- Holds the video antenna at the tail of a small quadcopter, pointing back and slightly up. Needed: 400 a year.
- Datum: craft's centre, x left, y rearward, z up from the floor, mm.
- Two round posts, 3.5 diameter, at (±11, 57), up to the deck's underside at z 34.
- The deck is 2 thick and ends at y 60.5. Its tail notch is 12 wide at y 56 and 15.6 at the end. Screw heads 3.8 across stand on it above the posts.
- A transmitter ahead of the holder ends at y 54.75.
- Antenna stem 3 to 3.5 diameter. Its lead must turn down into the bay.
- The holder goes on from behind, before the deck is lowered onto the posts, and has no screws of its own.
- Crashes, vibration, weather.

With no screws allowed, the holder has to hook and grip. Sintered PA12 makes the jaws, hook and collet in one piece.

A block 7.5 mm high under the deck has two open jaws with a 3.42 mm bore for the 3.5 mm posts. The inner jaws are 0.8 mm thick and spring. The bay between them gives the lead room to turn down. The front is flat and flush with the posts at y = 55.25, which clears the transmitter by 0.5 mm.

A neck passes through the deck's notch to a 1 mm cap on top, so the holder can't slip down the posts. The cap is shaped round the screw heads.

The antenna sits in a socket 8 mm long that rises at 20 degrees. Four slits 0.6 mm wide divide it into fingers with a 3.2 mm lip, in the middle of the range of stems. A bead outside keeps a cable tie in place. Stems up to 3.2 mm hold only with that tie.

The part in FreeCAD (millimetres):

```python
"""Antenna holder. Grips the tail posts in open jaws; its cap hooks over the deck and keeps it up."""

import math
import FreeCAD as App
import Part
from FreeCAD import Vector

CAP_HEAD = 2  # the frame stands on the heads of its arm screws
BOTTOM_T = 2.5
ARM_T = 3.5
MIDDLE_T = 3
TOP_T = 2
POST_L = 23
BOTTOM_Z = CAP_HEAD
ARM_Z = BOTTOM_Z + BOTTOM_T
MIDDLE_Z = ARM_Z + ARM_T
FLOOR_Z = MIDDLE_Z + MIDDLE_T
TOP_Z = FLOOR_Z + POST_L
DECK_Z = TOP_Z + TOP_T
LEAD_IN = 0.4  # at the mouths of sleeves and jaws
TAIL_POST = (11, 57)
POST_D = 3.5
JAW_BORE, JAW_MOUTH, JAW_T = POST_D - 0.08, POST_D - 0.7, 0.8  # sprung jaws that grip a post
DECK_NOTCH_Y = 56
HOLDER_R, HOLDER_H, HOLDER_PLAY, CAP_T, SOFT_EDGE = 4.3, 7.5, 0.3, 1, 0.6
HOLDER_END = TAIL_POST[1] + HOLDER_R
NECK_OUTLINE = [(5.4, DECK_NOTCH_Y + 0.3, 1), (7.2, HOLDER_END, 0)]
CAP_OUTLINE = [(0, 49.3, 8), (6.4, 51.6, 1), (6.8, 54.2, 1), (8.4, 56, 1.5), (8.6, 59.2, 1), (11.4, 59.8, 0.5), (11.4, HOLDER_END + 0.6, 0.8)]
HOLDER_FRONT, HOLDER_CORNER = TAIL_POST[1] - POST_D / 2, 1.2  # flat and flush with the posts, to clear the transmitter
COAX_BAY_END, COAX_BAY_CORNER = 59, 1  # room for the antenna's lead to turn down; its sides are the inner jaws
ANTENNA_AT, ANTENNA_RISE, ANTENNA_L = (60, 30.9), 20, 8  # y and z of the socket's root, its angle and length
ANTENNA_BORE, ANTENNA_GRIP = 3.6, 3.2  # a collet of four fingers for a stem of 3 to 3.5 mm
SOCKET_D, SOCKET_BEAD_D, SOCKET_BEAD_L = 5.4, 6.2, 1.2  # a cable tie behind the bead draws the fingers onto the stem
GRIP_LAND_L, GRIP_TAPER_L, FINGER_SLIT_W, FINGER_L = 0.4, 1.3, 0.6, 5.8


def both_sides(half):
    """A whole outline from its half on +x."""
    return [*half, *((-x, y, r) for x, y, r in reversed(half) if x)]


def pair(at):
    """A place on the left side, and its twin on the right."""
    return [at, (-at[0], at[1])]


def rounded(corners, z):
    """A face through corners (x, y, radius), at height z."""
    points = [Vector(x, y, z) for x, y, radius in corners]
    bends = []
    for i, corner in enumerate(points):
        radius = corners[i][2]
        before = (points[i - 1] - corner).normalize()
        after = (points[(i + 1) % len(points)] - corner).normalize()
        half_angle = before.getAngle(after) / 2
        reach = radius / math.tan(half_angle)
        middle = corner + (before + after).normalize() * (radius / math.sin(half_angle) - radius)
        bends.append((corner + before * reach, middle, corner + after * reach))
    edges = []
    for i, (start, middle, end) in enumerate(bends):
        edges.append(Part.LineSegment(bends[i - 1][2], start).toShape())
        if corners[i][2]:
            edges.append(Part.Arc(start, middle, end).toShape())
    return Part.Face(Part.Wire(edges))


def post_bore(diameter, length):
    """The bore of a sleeve that slides down a post, with its lead-in."""
    bore = Part.makeCylinder(diameter / 2, length)
    return bore.fuse(Part.makeCone(diameter / 2 + LEAD_IN, diameter / 2, LEAD_IN)).removeSplitter()


def revolved(profile):
    """A solid of revolution about z, from points (radius, z)."""
    points = [Vector(r, 0, z) for r, z in profile]
    return Part.Face(Part.makePolygon(points + points[:1])).revolve(Vector(0, 0, 0), Vector(0, 0, 1), 360)


def antenna_socket():
    """A collet along z: four fingers with a bead outside and a lip inside.

    Returns the fingers with a pilot hole, and the bore to cut through them and the wall behind.
    """
    bead_z, outer, bore, grip = ANTENNA_L - SOCKET_BEAD_L, SOCKET_D / 2, ANTENNA_BORE / 2, ANTENNA_GRIP / 2
    land_z = ANTENNA_L - LEAD_IN - GRIP_LAND_L
    pilot = FINGER_SLIT_W
    fingers = revolved([(pilot, 0), (outer, 0), (outer, bead_z), (SOCKET_BEAD_D / 2, bead_z),
                        (SOCKET_BEAD_D / 2, ANTENNA_L), (pilot, ANTENNA_L)])

    # Slits with round ends
    w, start_y = FINGER_SLIT_W / 2, -SOCKET_BEAD_D
    end_z, top_z = ANTENNA_L - FINGER_L + w, ANTENNA_L + FINGER_L
    left, right = Vector(-w, start_y, end_z), Vector(w, start_y, end_z)
    arc = Part.Arc(left, Vector(0, start_y, end_z - w), right).toShape()
    sides = Part.makePolygon([right, Vector(w, start_y, top_z), Vector(-w, start_y, top_z), left])
    slit = Part.Face(Part.Wire([arc, *sides.Edges])).extrude(Vector(0, 2 * SOCKET_BEAD_D, 0))
    for angle in (45, -45):
        fingers = fingers.cut(slit.rotated(Vector(0, 0, 0), Vector(0, 0, 1), angle))

    hollow = revolved([(0, -HOLDER_R), (bore, -HOLDER_R), (bore, land_z - GRIP_TAPER_L), (grip, land_z),
                       (grip, ANTENNA_L - LEAD_IN), (bore, ANTENNA_L), (0, ANTENNA_L)])
    return fingers, hollow


x, y = TAIL_POST
base_z, cap_z = TOP_Z - HOLDER_PLAY - HOLDER_H, DECK_Z
socket = App.Placement(Vector(0, *ANTENNA_AT), App.Rotation(Vector(1, 0, 0), ANTENNA_RISE - 90))

# Block with round ends and a flat front
corner_y = HOLDER_FRONT + HOLDER_CORNER
corner_dx = math.sqrt((HOLDER_R - HOLDER_CORNER) ** 2 - (corner_y - y) ** 2)
ends, fronts, backs = [], [], []
for side in (1, -1):
    post = Vector(side * x, y, base_z)
    corner = Vector(side * (x + corner_dx), corner_y, base_z)
    outward = (corner - post).normalize()
    front = corner + Vector(0, -HOLDER_CORNER, 0)
    middle = corner + (outward + Vector(0, -1, 0)).normalize() * HOLDER_CORNER
    tangent = post + outward * HOLDER_R
    back = post + Vector(0, HOLDER_R, 0)
    ends.append([Part.Arc(front, middle, tangent).toShape(),
                 Part.Arc(tangent, post + Vector(side * HOLDER_R, 0, 0), back).toShape()])
    fronts.append(front)
    backs.append(back)
right_end, left_end = ends
outline = Part.Wire([*right_end, Part.LineSegment(*backs).toShape(),
                     *reversed(left_end), Part.LineSegment(*reversed(fronts)).toShape()])
holder = Part.Face(outline).extrude(Vector(0, 0, HOLDER_H))
holder = holder.makeFillet(SOFT_EDGE, [e for e in holder.Edges if e.CenterOfMass.z < base_z + 0.01])

# Jaws round the posts, and the bay for the antenna's lead between them
for post_x, post_y in pair(TAIL_POST):
    holder = holder.cut(post_bore(JAW_BORE, HOLDER_H).translated(Vector(post_x, post_y, base_z)))
    holder = holder.cut(Part.makeBox(JAW_MOUTH, HOLDER_R, HOLDER_H, Vector(post_x - JAW_MOUTH / 2, post_y - HOLDER_R, base_z)))
bay_x = x - JAW_T - JAW_BORE / 2
bay = both_sides([(bay_x, COAX_BAY_END - 2 * HOLDER_R, 0), (bay_x, COAX_BAY_END, COAX_BAY_CORNER)])
holder = holder.cut(rounded(bay, base_z).extrude(Vector(0, 0, HOLDER_H)))

# Neck through the notch of the deck
neck = rounded(both_sides(NECK_OUTLINE), TOP_Z - HOLDER_PLAY).extrude(Vector(0, 0, cap_z - TOP_Z + HOLDER_PLAY))
cap = rounded(both_sides(CAP_OUTLINE), cap_z).extrude(Vector(0, 0, CAP_T))
holder = holder.fuse(neck).fuse(cap).removeSplitter()

fingers, hollow = antenna_socket()
holder = holder.fuse(fingers.transformed(socket.toMatrix())).removeSplitter()
holder = holder.cut(hollow.transformed(socket.toMatrix()))

result = holder
Part.show(result)
```
